Wafer boats stand in a square tunnel of thin perforated sheet, which is pulled out of its vacuum chamber by hand for wiping. Both open ends of the tunnel need a stiff edge.

- The tunnel is 292 mm square inside, with walls of 1.5 mm 5052 aluminium and inside corner radii of 1.5 mm. The walls are 656 mm long; with both edges fitted the tunnel is 660 mm long.
- Boats of up to 5 kg in all are lifted in over the front edge.
- At the rear, a flat contact strip lies on the inner face of one side wall and runs out past the end. Nothing may stand inward of the walls.
- The tunnel is live with RF. The earthed chamber wall is 40 mm outside the tunnel's walls, and at least 30 mm must stay free.
- Oxygen and CF4 plasma, up to 170 °C; permanent joint.
- The same piece serves front and rear: 80 a year.

The ends of a 1.5 mm sheet tunnel bend easily, and the stiffening may only go outward. So each end gets a flat square frame, 292 mm inside and 308 mm outside. Its inner edge is flush with the walls, which lets boats and contact strip pass.

It is laser-cut from 2 mm 5052, the alloy of the walls, so the two weld together without a foreign metal in the plasma. Two frames of 2 mm bring the 656 mm walls to 660 mm.

The frame is 8 mm wide. Its inner 1.5 mm covers the end of the wall, and 6.5 mm stands out, which leaves 33.5 mm to the earthed chamber. Against sagging the strip works on edge: through a hole it has 2 × (8³ − 2.5³)/12 = 83 mm⁴, as much as a 290 mm width of solid 1.5 mm floor.

A row of 2.5 mm holes at 6.35 mm runs along the middle of each side, with one more in each corner. They begin 1.25 mm outside the wall. The outer corners have a 4 mm radius, since the frame is handled.

The model, in build123d:

```python
"""Tunnel rim."""

from functools import cache
from build123d import *

TUNNEL = 292
TUNNEL_T = 1.5
RIM, RIM_T, RIM_HOLE, RIM_PITCH = 308, 2, 2.5, 6.35
Z = Vector(0, 0, 1)


def perforate(outline, holes, t):
    """A sheet of thickness t on z = 0, with very many holes."""
    extrude(Face(outline, holes), t, dir=Z, clean=False)


def circles(d, points):
    hole = Wire.make_circle(d / 2)
    return [Pos(point[0], point[1]) * hole for point in points]


@cache
def make_tunnel_rim():
    row, count = (RIM + TUNNEL) / 4, int(TUNNEL / 2 / RIM_PITCH + 0.5)
    side = [Vector(k * RIM_PITCH, row) for k in range(1 - count, count)] + [Vector(row - 0.5, row - 0.5)]
    with BuildSketch() as outline:
        RectangleRounded(RIM, RIM, 4)
        RectangleRounded(TUNNEL, TUNNEL, TUNNEL_T, mode=Mode.SUBTRACT)
    with BuildPart() as rim:
        holes = circles(RIM_HOLE, [tuple(point.rotate(Axis.Z, 90 * k)) for k in range(4) for point in side])
        perforate(outline.face().outer_wire(), [*outline.face().inner_wires(), *holes], RIM_T)
    return rim.part


result = make_tunnel_rim()
```
